- Anchors one end of a pool cleaner's carrying handle. It slides along a channel and swivels there, so that the handle can be set diagonally. Datum: the nut's middle; x outward, z up.
- Channel: 12.6 high at the back, narrowing to 12.4 at its outer wall; open in x from -5.2 to 5.2. Its outer wall has a level slot 6.7 high.
- An M5 pivot screw comes in through the slot along x, with its end at x -3.8. It clamps a sleeve, 6.35 across, whose end stands at x 3.7.
- The nut must swivel 22 degrees about z and mustn't pull out through the slot.
- Lifting the machine full of water puts 100 N upward on the screw, 32 mm out from the nut's middle.
- Wet with chlorinated or salt water, then dried in the sun.
- 40,000 a year.

A round bar standing upright does both jobs: it slides along the channel and swivels in it at any place. I make it 10 mm across, which leaves 0.4 mm in the channel, and 12 high, which leaves 0.4 where the channel is lowest. It overlaps the slot by about 2.6 mm above and below, so it can't come out.

The thread crosses the bar. A spot face 6.5 mm wide is sunk to x 3.7, and the sleeve is drawn up hard on it. The sleeve then stiffens the screw, which has to carry 100 N × 32 mm = 3.2 N m. From the spot face to the back there are 8.7 mm of thread, of which the screw fills 7.5.

Plastic threads would creep under this load and plated steel would rust, so it is 316. Bright bar already has the right diameter. It is sawn to length, and spot face and thread are cut in one set-up, which keeps them square to each other.

CAD program (CadQuery, mm):

```python
"""Barrel nut. Slides and swivels in the bracket's channel."""

import cadquery as cq

NUT_D = 10
NUT_H = 12
NUT_SPOT_D = 6.5
NUT_SEAT = 3.7
PIVOT_D = 5

pivot = cq.Workplane("YZ").circle(PIVOT_D / 2).extrude(NUT_D, both=True)
spot = (
    cq.Workplane("YZ")
    .workplane(offset=NUT_SEAT)
    .circle(NUT_SPOT_D / 2)
    .extrude(NUT_D - NUT_SEAT)
)

nut = cq.Workplane("XY").cylinder(NUT_H, NUT_D / 2).cut(pivot).cut(spot)

result = nut
```
